Design the front body cover of a wheeled service robot that works among customers; 300 are needed a year. Heights are from the hip axis and depths forward from the body's middle plane, where the shell meets a matching back shell between heights 90 and 480 mm. It mounts on a flat frame plate whose front face is at depth 64 mm and which is up to 236 mm wide.

It carries a 76 × 134 × 9 mm screen, whose back is centred at height 362 and depth 94.5 and leans back 10°, and a round-ended camera bar of 152 × 30 mm at height 246, with its back at depth 102. Each has two M3 threads in its back: the screen's lie 57 mm above and below its centre, the bar's 36 mm either side. Both need a way for their leads. Half a collar with an 80 mm bore is bonded to its top. On each flank it must clear an oval shoulder plate of 106 × 152 mm centred on the middle plane at height 363. Two speakers sit behind it at height 264 and depth 44, 86 mm either side of centre. No screw may show, and a technician must be able to take the shell off with the back shell removed.

A large, curved, visible skin at 300 a year suits an injection moulding in white PC-ABS. The wall is 2.5 mm, and the form leans in from the parting plane by 1.5° so that it leaves the mould forwards. That lean doesn't cover the two ends: cut square, they would lie along the mould's pull with no draft. So the top face falls forwards by 0.75°, and the lower edge rises forwards by 0.75°, which is about 1 mm at the front.

Screen and camera bar sit in drafted recesses 1 mm larger than they are, each with a 14 mm hole for its lead. Two M3 screws from inside the shell hold each of them. Four wells reach back to the frame plate and take heat-set M3 inserts. Two lie under the camera bar, at ±68 mm, and two under the screen, at ±10 mm. The screws come from behind through the frame, so none shows and four release the shell.

The shoulder openings, of which this shell has the front half, are 108 × 154 mm, which leaves 1 mm round each plate. Each speaker gets seven 8 mm holes in the flank. These and two 4.5 mm holes on each side lie across the mould's pull, so they are drilled in a jig and the mould needs no slides.

CAD program (CadQuery, mm):

```python
"""Chest shell."""

import math
import cadquery as cq

WALL = 2.5
DRAFT = math.tan(math.radians(1.5))
CLEAR = {2.5: 2.9, 3: 3.4, 4: 4.5, 5: 5.5, 6: 6.6, 8: 9.0}
WELL_D = 8  # screw wells in the covers
TORSO_ROWS = [
    (90, -88, 88, -80, 80, 3.4, 0),
    (150, -97, 97, -85, 89, 3.3, 0),
    (210, -109, 109, -93, 102, 3.1, 0),
    (250, -122, 122, -102, 114, 3.0, 0),
    (300, -139, 139, -107, 114, 3.0, 0),
    (350, -146, 146, -107, 107, 3.2, 0),
    (400, -146, 146, -102, 98, 3.2, 0),
    (436, -135, 135, -91, 88, 3.0, 0),
    (460, -106, 106, -76, 73, 2.8, 0),
    (480, -76, 76, -61, 58, 2.6, 0),
]
OVAL_Z = 363
OVAL_W = 106
OVAL_H = 152
SCREEN_W = 76
SCREEN_H = 134
SCREEN_Y = 94.5
SCREEN_Z = 362
SCREEN_LEAN = 10
BAR_W = 152
BAR_H = 30
BAR_Z = 246
BAR_Y = 102
GRILLE_AT, GRILLE_WAY, GRILLE_D = (117, 54, 252), (1, 0.3, -0.35), 8
PORT_Y, PORT_Z, PORT_D = 20, (160, 232), 4.5  # small holes in the chest's flanks
FRAME_Y, FRAME_T = 56, 8  # inner face and thickness of the torso's front and back plates
NECK_R = 42


def section(z, x0, x1, y1, n, mid, slope):
    """The front half of the outline at height z: x0 to x1 wide at y = mid, y1 deep. n: 2 an ellipse, 3 full, 6 nearly square. It leans in from mid by slope, the draft."""
    x, half, high = (x0 + x1) / 2, (x1 - x0) / 2, y1 - mid
    lean = min(slope * high, 0.6 * half)
    fine = []
    for k in range(401):
        t = k * math.pi / 400
        rise = abs(math.sin(t)) ** (2 / n) if 0 < k < 400 else 0
        across = math.copysign(abs(math.cos(t)) ** (2 / n), math.cos(t))
        fine.append(cq.Vector(x + (half - lean * rise) * across, mid + high * rise, z))
    run = [0]
    for a, b in zip(fine, fine[1:]):
        run.append(run[-1] + (b - a).Length)
    points = [fine[0]]
    for k in range(1, 12):
        s = run[-1] * k / 12
        i = max(j for j in range(400) if run[j] <= s)
        points.append(fine[i] + (fine[i + 1] - fine[i]) * ((s - run[i]) / (run[i + 1] - run[i])))
    points.append(fine[-1])
    ways = [cq.Vector(-lean, way * high, 0).normalized() * (run[-1] / 12) for way in (1, -1)]
    curve = cq.Edge.makeSpline(points, tangents=ways, parameters=list(range(13)), scale=False)
    return cq.Wire.assembleEdges([curve, cq.Edge.makeLine(cq.Vector(x0, mid, z), cq.Vector(x1, mid, z))])


def rounded(row, depth):
    """Rows that close the top over depth, flat with an edge of that radius."""
    z, x0, x1, y0, y1, n, mid = row
    out = []
    for f in (0.12, 0.2, 0.3, 0.4, 0.5, 0.6, 0.7, 0.8, 0.87, 0.93, 0.97, 0.99, 1):
        edge = depth * (1 - f)
        out.append((z - depth * (1 - math.sqrt(1 - f * f)), x0 + edge, x1 - edge, y0 + edge, y1 - edge, n, mid))
    return out[::-1]


def even(rows):
    """Rows at even steps, on curves that pass through the given ones and never overshoot them: a loft through uneven sections bulges."""
    steps = [math.hypot(b[0] - a[0], max(abs(v - u) for u, v in zip(a[1:5], b[1:5]))) for a, b in zip(rows, rows[1:])]
    rates = [[(v - u) / h for u, v in zip(a, b)] for a, b, h in zip(rows, rows[1:], steps)]
    slopes = [rates[0], *([2 * p * q / (p + q) if p * q > 0 else 0 for p, q in zip(a, b)] for a, b in zip(rates, rates[1:])), rates[-1]]
    out, count = [], min(max(round(sum(steps) / 15), 20), 40)
    for i in range(count):
        s, k = i * sum(steps) / (count - 1), 0
        while k < len(steps) - 1 and s > steps[k]:
            s, k = s - steps[k], k + 1
        t, h = s / steps[k], steps[k]
        out.append([
            (1 + 2 * t) * (1 - t) ** 2 * a + t * (1 - t) ** 2 * h * p + t * t * (3 - 2 * t) * b + t * t * (t - 1) * h * q
            for a, b, p, q in zip(rows[k], rows[k + 1], slopes[k], slopes[k + 1])
        ])
    return out


def body(rows, wall=0.0, draft=1.5):
    """A smooth half solid up through rows (z, x0, x1, y0, y1, n, mid), closed at the top with an edge radius of 4.
    With wall: the room inside, which runs past the open lower end and reaches 1 past mid, so that a half shell is the one less the other."""
    if wall:
        def slope(k, i):
            a, b = rows[max(k - 1, 0)], rows[min(k + 1, len(rows) - 1)]
            return (b[i] - a[i]) / (b[0] - a[0])

        rows = [
            (r[0], *(r[i] + wall * math.hypot(1, slope(k, i)) * (1 if i % 2 else -1) for i in range(1, 5)), *r[5:])
            for k, r in enumerate(rows)
        ]
        rows[0] = (rows[0][0] - 1.0, *rows[0][1:])
    top = (rows[-1][0] - wall, *rows[-1][1:])
    rows = even([*rows[:-1], *rounded(top, max(4 - wall, 1))])
    wires = []
    for k, (z, x0, x1, y0, y1, n, mid) in enumerate(rows):
        a, b = rows[max(k - 1, 0)], rows[min(k + 1, len(rows) - 1)]
        steep = min(math.hypot(1, max(abs(b[1] - a[1]), abs(b[2] - a[2])) / (b[0] - a[0])), 4)
        wires.append(section(z, x0, x1, y1, n, mid - bool(wall), math.tan(math.radians(draft)) * steep))
    return cq.Workplane(obj=cq.Solid.makeLoft(wires))


def facing(way, x=0, y=0, z=0):
    """A place whose z looks along way; its x is level."""
    way = cq.Vector(*way)
    return cq.Location(cq.Plane(origin=(x, y, z), xDir=cq.Vector(0, 0, 1).cross(way), normal=way))


def rounded_outline(w, h, r):
    return cq.Sketch().rect(w, h).vertices().fillet(r).reset()


def pocket(place, w, h, r, t=0.0, length=60, slope=DRAFT):
    """A drafted pocket from its floor outward, grown by t."""
    ends = [(t, -t), (t + slope * (length + t), length)]
    outlines = [rounded_outline(w + 2 * g, h + 2 * g, r + g).moved(cq.Location(cq.Vector(0, 0, z))) for g, z in ends]
    return cq.Workplane(cq.Plane(place)).placeSketch(*outlines).loft(ruled=True)


def well(x, y, z, t=0.0, d=WELL_D, length=70):
    """A drafted round well from its floor outward, grown by t."""
    r = d / 2 + t
    return cq.Workplane(obj=cq.Solid.makeCone(r, r + DRAFT * length, length, cq.Vector(x, y - t, z), cq.Vector(0, 1, 0)))


def drafted_end(z, way):
    """What lies beyond an end face at z that falls away along the pull."""
    plane = cq.Plane(origin=(0, 0, z), xDir=(1, 0, 0), normal=(0, DRAFT / 2, way))
    return cq.Workplane(plane).box(400, 400, 30, centered=(True, True, False))


HEM_Z, COLLAR_Z = TORSO_ROWS[0][0], TORSO_ROWS[-1][0]
SCREEN_SEAT = facing((0, 1, 0), 0, SCREEN_Y, SCREEN_Z) * cq.Location((0, 0, 0), (1, 0, 0), -SCREEN_LEAN)
BAR_SEAT = facing((0, 1, 0), 0, BAR_Y, BAR_Z)
INSERT_Y = FRAME_Y + FRAME_T + WALL
CHEST_INSERTS = [(x, z) for half, z in ((68, BAR_Z), (10, 404)) for x in (-half, half)]  # under camera bar and screen
INSERT_HOLE = 4.6
BAR_SCREWS = [(x, BAR_Z) for x in (-36, 36)]  # from inside the shells
SCREEN_SCREWS = [(SCREEN_SEAT * cq.Location((0, y, -WALL))).toTuple()[0] for y in (-57, 57)]
GRILLES = [facing((way * GRILLE_WAY[0], *GRILLE_WAY[1:]), way * GRILLE_AT[0], *GRILLE_AT[1:]) for way in (-1, 1)]


def torso_half(t):
    """Both ends are made 0.2 too long, and cut back with draft."""
    rows = [(HEM_Z - 0.2, *TORSO_ROWS[0][1:]), *TORSO_ROWS[1:-1], (COLLAR_Z + 0.2, *TORSO_ROWS[-1][1:])]
    return (
        body(rows, t)
        .cut(drafted_end(COLLAR_Z - t, 1))
        .cut(drafted_end(HEM_Z - t, -1))
        .cut(pocket(BAR_SEAT, BAR_W + 1, BAR_H + 1, BAR_H / 2, t))
    )


def chest_form(t):
    recess = pocket(SCREEN_SEAT, SCREEN_W + 1, SCREEN_H + 1, 5, t, 20, math.tan(math.radians(SCREEN_LEAN + 2)))
    form = torso_half(t).cut(recess)
    for x, z in CHEST_INSERTS:
        form = form.cut(well(x, INSERT_Y, z, t))
    return form


# A moulded skin
shell = chest_form(0).cut(chest_form(WALL))

# Neck and shoulders, which both shells share
shell = shell.cut(cq.Workplane("XY", origin=(0, 0, COLLAR_Z - 12)).circle(NECK_R).extrude(18))
shell = shell.cut(
    cq.Workplane("YZ", origin=(0, 0, OVAL_Z))
    .placeSketch(rounded_outline(OVAL_W + 2, OVAL_H + 2, OVAL_W / 2))
    .extrude(155, both=True)
)

# leads of camera bar and screen
shell = shell.cut(
    cq.Workplane("XZ", origin=(0, 80, 0)).pushPoints([(0, BAR_Z), (0, SCREEN_Z)]).circle(14 / 2).extrude(-30)
)

# Inserts and screws
shell = shell.cut(
    cq.Workplane("XZ", origin=(0, INSERT_Y + 1, 0)).pushPoints(CHEST_INSERTS).circle(INSERT_HOLE / 2).extrude(5)
)
for spot in SCREEN_SCREWS:
    shell = shell.cut(cq.Workplane("XZ", origin=spot).workplane(offset=1).circle(4.1 / 2).extrude(-5))
shell = shell.cut(
    cq.Workplane("XZ", origin=(0, BAR_Y - WALL + 4, 0)).pushPoints(BAR_SCREWS).circle(CLEAR[3] / 2).extrude(4.5)
)

# Grilles
for place in GRILLES:
    grille = cq.Workplane(cq.Plane(place))
    shell = shell.cut(grille.circle(GRILLE_D / 2).extrude(10, both=True))
    grille = cq.Workplane(cq.Plane(place))
    shell = shell.cut(grille.polarArray(25 / 2, 30, 360, 6).circle(GRILLE_D / 2).extrude(10, both=True))

# Ports
shell = shell.cut(
    cq.Workplane("YZ").pushPoints([(PORT_Y, z) for z in PORT_Z]).circle(PORT_D / 2).extrude(130, both=True)
)

result = shell
```
